A servo lies crosswise in a loading arm's shoulder and sticks out 75 mm beyond the housing's end face; it needs a closed cover against oil mist, scale and knocks from passing blanks. That face has the outline of a belt round two circles: radius 88 on the servo's axis, and radius 43 with its centre 87 away, where the motor's plugs and leads lie. Four M5 threads, 12 deep, sit on a 160 circle about the servo's axis, at 59° and 124° to each side of the line between the centres. The servo is 100 square, and 85 square over its last 30 mm. It comes off for motor service only. Plan for 200 a year.

Knocks rule out thin sheet, and the belt-shaped outline suits a pattern, so this is a sand casting in A356 with 5 mm walls, cored out in one piece.

It stands 85 high. Less the wall, that leaves 5 mm beyond the servo's end. The first 53 go up almost straight. Above that the sides slope in by 26 over 32 mm, which takes away the corner that a blank would catch.

Long screws from the crown would need tall bosses. Instead the side is notched at each screw, down to a floor 12 wide, with the screw's seat spot-faced 10 above the rim, and an M5 x 20 holds 10 mm of metal. The wall follows round each notch, so the inside stays closed. The rim follows the housing's outline, so the joint is flush. It is faced flat for a bead of sealant.

The part in CadQuery (millimetres):

```python
"""Shoulder cover. The servo's axis is z; the rim lies on z = -110, on the housing's end face, and the crown points down to z = -195."""

import math
import cadquery as cq

DRAFT = 1.5
LONG_DRAFT = 1
CLEAR = {3: 3.4, 4: 4.5, 5: 5.5, 6: 6.6, 8: 9, 10: 11}


def polar(radius, angle):
    return radius * math.cos(math.radians(angle)), radius * math.sin(math.radians(angle))


def slope(angle):
    return math.tan(math.radians(angle))


BARREL = 180
BARREL_LEFT = 110
TEAR_ANGLE, TEAR_OUT, TEAR_R = 236, 87, 45  # the outline's small circle, where the servo's plugs and leads lie
COVER_STRAIGHT, COVER_DEPTH, COVER_INSET, COVER_WALL, COVER_CIRCLE, COVER_NOTCH, COVER_GRIP = 53, 85, 26, 5, 160, 16, 10
COVER_ANGLES = [TEAR_ANGLE + side * turn for turn in (59, 124) for side in (1, -1)]
COVER_POINTS = [polar(COVER_CIRCLE / 2, angle) for angle in COVER_ANGLES]


def belt(z, inset):
    """The outline that runs anticlockwise round the barrel's circle and the small circle like a belt."""
    lean = math.degrees(math.acos((BARREL / 2 - TEAR_R) / TEAR_OUT))
    x, y = polar(TEAR_OUT, TEAR_ANGLE)

    def barrel(turn):
        return polar(BARREL / 2 - inset, TEAR_ANGLE + turn)

    def tear(turn):
        dx, dy = polar(TEAR_R - inset, TEAR_ANGLE + turn)
        return x + dx, y + dy

    return (
        cq.Workplane("XY", origin=(0, 0, z))
        .moveTo(*barrel(lean))
        .threePointArc(barrel(180), barrel(-lean))
        .lineTo(*tear(-lean))
        .threePointArc(tear(0), tear(lean))
        .close()
    )


def cover_dome(wall=0):
    """A straight rim, flush with the housing's end, and a bevelled crown."""
    knee = COVER_STRAIGHT - 0.35 * wall
    inset = BARREL_LEFT * slope(LONG_DRAFT) + wall
    bevel = math.degrees(math.atan2(COVER_INSET, COVER_DEPTH - COVER_STRAIGHT))
    rim = belt(-BARREL_LEFT, inset).extrude(-knee, taper=DRAFT)
    crown = (
        belt(-BARREL_LEFT - knee, inset + knee * slope(DRAFT))
        .extrude(-(COVER_DEPTH - wall - knee), taper=bevel)
        .faces("<Z")
        .edges()
        .fillet(3)
    )
    return rim.union(crown)


cover = cover_dome()
for angle in COVER_ANGLES:  # notches for the screws
    notch = (
        cq.Workplane("XY", origin=(*polar(COVER_CIRCLE / 2 + 10, angle), -BARREL_LEFT - COVER_DEPTH))
        .slot2D(20 + COVER_NOTCH, COVER_NOTCH, angle)
        .extrude(COVER_DEPTH - COVER_GRIP - 1, taper=DRAFT)
    )
    cover = cover.cut(notch)

room = cover_dome(COVER_WALL)
for x, y in COVER_POINTS:  # walls round the notches
    post = (
        cq.Workplane("XY", origin=(x, y, -BARREL_LEFT - COVER_DEPTH))
        .circle(COVER_NOTCH / 2 + COVER_WALL)
        .extrude(COVER_DEPTH + 1, taper=DRAFT)
    )
    room = room.cut(post)
cover = cover.cut(room)

# counterbored screw holes
seats = cq.Workplane("XY", origin=(0, 0, -BARREL_LEFT - COVER_GRIP - 1)).pushPoints(COVER_POINTS)
cover = cover.cut(seats.circle(10 / 2).extrude(1))
cover = cover.cut(seats.circle(CLEAR[5] / 2).extrude(COVER_GRIP + 1))

result = cover
```
